A bare hand sets the pressure of an air regulator with this part, using up to 2.5 N m, then pushes it down to lock and pulls it up 4 mm, with at most 40 N, to free it. With the spring housing's top face as zero, it slides on a 10 mm steel hexagon that ends at 12 mm under a 17.4 mm stop cap 2.5 mm thick; an O-ring on the hexagon, 11.1 mm outside, sits at 8.3 mm and must hold either position, and thirty pointed teeth between 25 and 31 mm across stand 3.5 mm high, with 1.5 mm slots at the root. The housing is 40 mm over its corners, a rim of 47 mm bore surrounds it from 46 mm down, and a panel nut of 50.4 mm bore must pass over the knob; expect -10 to 60 °C and 60,000 a year.

Locking, sliding and gripping all have to fit inside the panel nut's 50.4 mm bore. The sixteen grip ribs therefore stand at 49.5 mm, where 2.5 N m takes about 51 N on each side.

Acetal slides well on the steel hexagon, and injection moulding forms every rib. The mould parts where the grip ribs begin, so the outside tapers both ways from there. The hub is cored round, which avoids a thick lump in the middle.

Ten inner ribs, 1.25 mm thick, drop into the 1.5 mm slots. Their points steer them in from any angle. At 14 mm radius, 2.5 N m puts 18 N on each.

A well in the top lets the cap lie flush when locked; its floor meets the cap after 4 mm of pull. The hexagonal bore flares by 0.4 mm at its upper end. There the O-ring springs out and holds the knob down. Pulled up, the narrower bore squeezes the ring, and friction holds it.

The part in CadQuery (millimetres):

```python
"""Knob. Origin: the lower edge of the skirt."""

from math import radians, tan
import cadquery as cq

BODY_END = 28
TOWER_H = 58
LOCK_RIBS, LOCK_RIB_T, POINT_ANGLE = 10, 1.25, 35  # teeth and ribs are pointed, so that they find each other
KNOB_Z, KNOB_H, KNOB_D, KNOB_WALL = 35.5, 65, 46.8, 1.8
GRIP_RIBS, RIB_FROM, RIB_W, RIB_D = 16, 23.5, 4.8, 49.5
PULL = 4
CAP_D = 17.4
CAP_T = 2.5
DRIVE_AF = 10
DETENT_RAMP = 0.4
ROOF_Z = BODY_END + TOWER_H


def section(*corners):
    """A closed outline from corners (radius, height); a third number rounds that corner."""
    points = [corner[:2] for corner in corners]
    outline = cq.Sketch().polygon(points + points[:1])
    for x, y, radius in (corner for corner in corners if len(corner) == 3):
        outline = outline.reset().vertices(cq.selectors.NearestToPointSelector((x, y, 0))).fillet(radius)
    return outline.reset()


def lean(length, degrees=0.6):
    """How far a drafted wall moves over its length."""
    return length * tan(radians(degrees))


r, hub, roof = KNOB_D / 2, ROOF_Z - KNOB_Z, KNOB_H - CAP_T
top, mouth, well, floor = r - lean(KNOB_H - RIB_FROM), r - lean(RIB_FROM), CAP_D / 2 + 0.3, roof - PULL
inside, bore, half = mouth - KNOB_WALL, DRIVE_AF / 2 + 0.2, LOCK_RIB_T / 2
point, land = hub + 0.2, bore - lean(floor - hub, 0.5)
shoulder = point + lean(half, 90 - POINT_ANGLE)
root = half + lean(roof - shoulder, 0.5)

knob = (
    cq.Workplane("XZ")
    .placeSketch(section(
        (inside, 0), (mouth, 0), (r, RIB_FROM), (top, KNOB_H, 1.2), (well + 0.2, KNOB_H, 0.5), (well, floor, 0.4), (0, floor), (0, hub),
        (7.6, hub), (7.8, floor - 2), (well + 1.8, floor - 2, 1.5), (well + 2, roof, 0.8), (inside - lean(roof, 1), roof, 0.8)))
    .revolve(360, (0, 0, 0), (0, 1, 0))
)

rib = (
    cq.Workplane("XY", origin=(0, 0, RIB_FROM))
    .center(RIB_D / 2 - 1.5, 0)
    .rect(3, RIB_W)
    .extrude(KNOB_H - RIB_FROM - 1, taper=0.5)
    .faces(">X").edges("not <Z").fillet(0.6)
)
knob = knob.union(
    cq.Workplane("XY").polarArray(0, 0, 360, GRIP_RIBS).eachpoint(lambda loc: rib.val().moved(loc))
)

# ribs whose lower edges lock in the bonnet's teeth
blade = (
    cq.Workplane("YZ", origin=(bore + 1.6, 0, 0))
    .polyline([(0, point), (half, shoulder), (root, roof), (-root, roof), (-half, shoulder)])
    .close()
    .extrude(inside - bore - 1.6)
)
knob = knob.union(
    cq.Workplane("XY").polarArray(0, 0, 360, LOCK_RIBS).eachpoint(lambda loc: blade.val().moved(loc))
)

# well for the stop cap
knob = knob.cut(
    cq.Workplane("XZ")
    .placeSketch(section((0, floor), (well, floor, 0.4), (well + 0.2, KNOB_H), (0, KNOB_H)))
    .revolve(360, (0, 0, 0), (0, 1, 0))
)
knob = knob.cut(
    cq.Workplane("XY", origin=(0, 0, hub))
    .transformed(rotate=(0, 0, 30))
    .polygon(6, 2 * bore, circumscribed=True)
    .extrude(floor - hub, taper=0.5)
)

# A lead-in below, and the ramp behind which the detent ring springs out when the knob is pushed home
knob = knob.cut(
    cq.Workplane("XZ")
    .placeSketch(section(
        (0, hub), (bore + 0.5, hub), (land - 0.2, hub + 0.8), (land - 0.2, floor - DETENT_RAMP - 0.2), (land + DETENT_RAMP, floor), (0, floor)))
    .revolve(360, (0, 0, 0), (0, 1, 0))
)

result = knob
```
